In the side frame of a small wooden cabinet, the top crosspiece joins the front and rear posts, holds the side panel's upper edge and anchors the cabinet's top. From the middle of its top edge, the posts' facing edges stand at ±115 mm, each with a groove 6.2 mm wide and 15 mm deep, centred 9 mm from the frame's inner face and ending 4 mm below the top in 3 mm corner radii; the 6 mm panel lies on the same centreline, its edge 45.5 mm down, and the top brings an 8 mm dowel at 0, projecting 19 mm, and bolts for 15 mm cams at ±75 mm, with a reach of 34 mm. It must bear 300 N at mid-span in heated rooms, and 4,000 are needed a year.

I take oak, 18 mm thick and 60 mm high, planed to section, then tenoned, grooved and bored. At 18 mm it lies flush with the frame's inner face. The tenons are 6 mm thick, a third of the rail, and stop 0.5 mm short of the groove's floor to leave room for glue. They start 8 mm below the top edge, which clears the rounded end of each post's groove.

The panel groove is 15 mm deep and runs out through the tenons, leaving them 37 mm high. The 60 mm height leaves 3.5 mm of wood between the cam bores and this groove. The cam bores open on the inner face, out of sight when the door is shut, and are 13.5 mm deep, so 4.5 mm remains outside.

Under 300 N the bending moment is 300 x 230 / 4 = 17,250 Nmm. Counting only the 25 mm between the dowel hole and the groove, the stress is about 9 MPa, which is low for oak.

The model, in OpenSCAD:

```openscad
// Upper side rail.

$fn = 96;

DEPTH = 350;
BOARD = 18;
OVERHANG = 20;
POST = 40;
EASE = 1;  // radius on the long edges of the frame
SIDE_FRAME = 60;
PANEL = 6;
SIDE_GROOVE = 15;
SHOULDER = 8;
FIT = 0.2;
ROOM = 0.5;
REAR = DEPTH - OVERHANG;
SIDE_L = REAR - SIDE_FRAME - POST;  // between front and rear posts
DOWEL_EDGE = [8, 20];
CAM_REACH = 34;
CAM_BORE = [15, 13.5];
BOLT_BORE = [8, CAM_REACH];
TOP_BOLTS = [-75, 75];
eps = 0.01;

// A rail along x with a tenon at each end; its outer edge lies at z = 0, its panel groove at z = -width.
// The tenons start a shoulder below the outer edge.
module frame_rail(length, width, groove, shoulder) {
    reach = length / 2 + groove - ROOM;
    difference() {
        union() {
            rotate([90, 0, 90])
                linear_extrude(length, center = true)
                    translate([0, -width / 2])
                        offset(r = EASE) offset(delta = -EASE)
                            square([BOARD, width], center = true);
            translate([-reach, -PANEL / 2, -width])
                cube([2 * reach, PANEL, width - shoulder]);
        }
        translate([-reach - eps, -(PANEL + FIT) / 2, -width - eps])
            cube([2 * (reach + eps), PANEL + FIT, groove + eps]);
    }
}

// A bore of [diameter, depth], down from z = 0.
module bore(size) {
    translate([0, 0, -size[1]])
        cylinder(d = size[0], h = size[1] + eps);
}

difference() {
    frame_rail(SIDE_L, SIDE_FRAME, SIDE_GROOVE, SHOULDER);

    for (x = TOP_BOLTS) {
        translate([x, -BOARD / 2, -CAM_REACH])
            rotate([90, 0, 0])
                bore(CAM_BORE);
        translate([x, 0, 0])
            bore(BOLT_BORE);
    }

    bore(DOWEL_EDGE);
}
```
